- Job: keep water out where a lead cap sits on a motor's plastic encoder cover (IP55).
- Datum: midway between the cap's two screws, which are 15 mm apart across the motor; x runs along it toward the rear.
- The cover offers a flat pad 26 mm wide, up to x = 9.
- Window for the encoder's wires in the pad: x = 3.15 to 6.75, 8.5 mm wide, corners R1.
- Each screw passes a stop on the cap, 4 mm across and 0.8 mm high, which lands on the pad.
- Ahead of x = -8.7 the cap's toe stands directly on the cover.
- A rubber lead bush presses on the gasket at about x = -6.5.
- 4,000 a year, warm and sometimes oily.

Stops of 0.8 mm set the squeeze, so a 1 mm sheet is pressed by 20% however hard the screws are turned. NBR stands the oil.

The gasket covers the pad's full 26 mm width and runs from x = -8.5 to 9. That puts the screws almost in the middle of its length, and the pressure is shared between front and rear. The front edge stops 0.2 mm short of the cap's toe, which must stand on the cover and not on rubber.

There are only three openings. The window, 3.5 x 8.4 mm, lies over the cover's to within 0.4 mm and leaves a 2 mm web behind it. Two holes of 4.2 mm fit round the stops with 0.1 mm of room, and so locate the gasket without further features. The rest stays solid, also under the lead bush. It is cut from sheet by laser, which spares a die for a small, plain shape.

The model, in CadQuery:

```python
"""Encoder cap gasket."""

import cadquery as cq

BODY_L = 128
GASKET_T = 1
COVER_EDGE_R = 1
PAD_W = 26
WINDOW = (8.4, 121.5, 125)  # width, from, to
ENCODER_CAP_Z = 118  # its screws stand in the middle of the gasket
ENCODER_GASKET_FRONT = -8.5  # ahead of it the foot stands on the cover
WELL_Y = 7.5
CAP_STOP_D = 4

front, rear = ENCODER_GASKET_FRONT, BODY_L - COVER_EDGE_R - ENCODER_CAP_Z
width, start, end = WINDOW

window = (
    cq.Workplane("XY")
    .center((start + end) / 2 - ENCODER_CAP_Z, 0)
    .rect(end - start, width)
    .extrude(GASKET_T)
    .edges("|Z")
    .fillet(1)
)

gasket = (
    cq.Workplane("XY")
    .center((front + rear) / 2, 0)
    .rect(rear - front, PAD_W)
    .extrude(GASKET_T)
    .edges("|Z")
    .fillet(0.5)
    .cut(window)
    .faces(">Z")
    .workplane(origin=(0, 0, 0))
    .pushPoints([(0, WELL_Y), (0, -WELL_Y)])
    .hole(CAP_STOP_D + 0.2)
)

result = gasket
```
